We need the main cross member of a wheelset lifting stand. It lies on a pit floor, grouted along its length, and runs across the track. Datum: its middle, on the pit floor.

- Two lifting cylinders stand on it at ±920 mm and two guide sockets at ±500 mm. Each has a 140 mm square seat, welded on top. The seats' underside is 100 mm above the floor.
- Each cylinder presses down with up to 19 kN.
- The sockets are open below and must breathe and drain into the member.
- A drip tray lies on top at each ±710 mm. It has two 6.6 mm holes, 120 mm apart across the member.
- Two 80 mm square beams are welded to each side at ±737.5 mm.

The pit is 2,525 mm wide and wet. Three a year.

The floor carries the member, so the cylinders don't bend it as a beam. What they load is its top wall. A 200 x 100 box section in S235 gives the 100 mm height and leaves room round the 140 mm seats.

Each cylinder's 19 kN goes half to each side wall, about 26 mm from the seat's edge. In an 8 mm wall that bends the top by 9.5 kN x 26 / 2 over 1,490 mm³, or 83 MPa. A 5 mm wall would reach about 220 MPa, nearly yield.

The length is 2,000 mm, so the outer seats end 10 mm short of the ends. Sawing to length is all the forming it needs. A jig places the holes in the top: four M6 threads for the trays at ±710 mm, 120 mm apart, and a 10 mm hole under each socket at ±500 mm to let air and water through. It is painted after welding.

The part in CadQuery (millimetres):

```python
"""Sill. It lies along z, about the middle of its section: its top is y = 50, and the pit floor y = -50."""

import cadquery as cq

PILLAR_X = 500
SILL = (200, 100, 8)
SILL_L = 2000
DRIP_X = 710
DRIP_SCREWS = 120


def tube(section, length):
    """EN 10219 box section along z, about its middle."""
    w, h, wall = section
    bore = cq.Workplane("XY").box(w - 2 * wall, h - 2 * wall, length).edges("|Z").fillet(wall)
    return cq.Workplane("XY").box(w, h, length).edges("|Z").fillet(2 * wall).cut(bore)


top = cq.Workplane("XZ", origin=(0, SILL[1] / 2, 0))

sill = (
    tube(SILL, SILL_L)
    .cut(top.rarray(DRIP_SCREWS, 2 * DRIP_X, 2, 2).circle(6 / 2).extrude(SILL[2]))
    .cut(top.pushPoints([(0, -PILLAR_X), (0, PILLAR_X)]).circle(10 / 2).extrude(SILL[2]))  # the sockets breathe and drain here
)

result = sill
```
